A draw-wire sensor measures how far a telescopic boom is out, and its wire needs a fixed end under the innermost tube. The wire runs parallel to that tube, 57 mm below its flat underside and 20 mm to one side of its centreline; the lowest thing it passes on its way is 45 mm below the same underside. Oil fittings beside the anchoring place reach 11 mm out from the centreline. The wire pulls with some 20 N, a careless hand with perhaps 200, in all weathers. Quantity: 60 a year.

The wire must end at its own height, or it would slope and rub on what it passes 12 mm above it. So I need a short arm that holds it 57 mm below the tube; the plate itself reaches 65 mm down. A flat plate set along the boom takes the pull in its own plane, where it is stiff.

I cut it by laser from 6 mm S355 and weld its upper edge to the tube. The plate is 28 mm wide at the weld and narrows toward the 6 mm hole for the wire's end. A 200 N pull gives 11.4 N·m at the weld, and 11,400 / (6 × 28² / 6) = 15 MPa. A hand can also pull sideways, where the plate is weakest: 11,400 / (28 × 6² / 6) = 68 MPa, still far below the 355 MPa at which the steel yields.

At 6 mm thick it also stays 6 mm clear of the oil fittings. The lower corners are rounded to 6 mm, because the arm is the lowest thing there and people reach past it. Against the weather it is painted together with the tube, after welding.

The model, in build123d:

```python
"""Wire anchor, drawn flat in side view: x runs along the boom and y up.

The origin is the middle of the wire's hole, so the tube's underside lies at y = 57.
BOOM_V (the tube's middle) and WIRE_END are measured from the boom's pivot.
"""

from build123d import *

BOOM_V = 162
STAGE_2 = (100, 140, -105, 1405)
BRACKET_T = 6
WIRE_END = (1365, -20, 35)
CUT = Mode.SUBTRACT


def outline(*corners, mode=Mode.ADD):
    """A polygon in the sketch; a third number rounds its corner."""
    face = Face(Wire.make_polygon([c[:2] for c in corners]))
    for x, y, r in (c for c in corners if len(c) > 2):
        face = face.fillet_2d(r, [face.vertices().sort_by_distance((x, y, 0))[0]])
    add(face, mode=mode)


def rounds(d, *centres, mode=Mode.ADD):
    with Locations(*[c[:2] for c in centres]):
        Circle(d / 2, mode=mode)


def holes(d, *centres):
    rounds(d, *centres, mode=CUT)


top = BOOM_V - STAGE_2[1] / 2 - WIRE_END[2]
with BuildPart() as part:
    with BuildSketch():
        outline((-14, top), (-8, -8, 6), (8, -8, 6), (14, top))
        holes(6, (0, 0))
    extrude(amount=BRACKET_T)

result = part.part
```
